Beside a plating line's rail stands a row of cable masts, and each needs two horizontal struts to tie it to the rail post next to it. Mast and post are both 50 x 60 mm upright tubes with the 60 mm side along the line, and their centres are 465 mm apart; the struts sit 200 and 900 mm above the floor. A sideways pull of 200 N at the mast's top, 2,470 mm up, puts about 650 N into the upper strut. The air is wet and corrosive, and 560 struts are needed a year.

The free gap is 465 − 50 = 415 mm, so the strut is a 415 mm length of tube sawn square at both ends. I use the same 50 x 60 mm section as the mast and post, in S235 with a 3 mm wall. With its 60 mm side along the line, its faces come flush with theirs and the trestle can be welded flat on a table.

Strength doesn't decide the section. Along the strut, 650 N on about 600 mm² is 1 MPa. The trestle has no diagonal, so its welded struts bend as well. Even if the upper one took the pull's whole moment about the floor, 200 N × 2.47 m = 494 N·m, its section modulus of about 9,100 mm³ would keep the stress to 54 MPa, against a yield of 235 MPa. Sharing one stock size decides it.

Welding closes both ends, so one 6 mm hole, 50 mm from the mast end, vents the hot air. It goes through a side wall, where water doesn't stand on it. Left open, the hole would let the wet, corrosive air in to bare steel that no paint reaches, so I have it filled with a paintable sealant once the welded trestle has cooled. Paint follows when the sealant has cured, and covers it.

The part in CadQuery (millimetres):

```python
"""Outrigger, the strut between mast and post. It is drawn on end: z runs from its mast end to the post, x points down and y runs along the line."""

import cadquery as cq

SHEET_T = 3
VENT_D = 6  # filled with sealant after welding, before paint
RAIL = 50
RAIL_X = 660
FRAME_TUBE = (50, 60)
MAST_X = -1125


def tube(size, wall, length, *cross_holes):
    """Stock tube along z, with (diameter, z) holes through its -y wall."""
    width, height = size
    bore = (
        cq.Workplane("XY")
        .rect(width - 2 * wall, height - 2 * wall)
        .extrude(length)
        .edges("|Z")
        .fillet(wall)
    )
    part = (
        cq.Workplane("XY")
        .rect(width, height)
        .extrude(length)
        .edges("|Z")
        .fillet(2 * wall)
        .cut(bore)
    )
    for d, z in cross_holes:
        hole = (
            cq.Workplane("XZ", origin=(0, -height / 2, z))
            .circle(d / 2)
            .extrude(-(wall + 1))
        )
        part = part.cut(hole)
    return part


result = tube(FRAME_TUBE, SHEET_T, -MAST_X - RAIL_X - FRAME_TUBE[0], (VENT_D, RAIL))
```
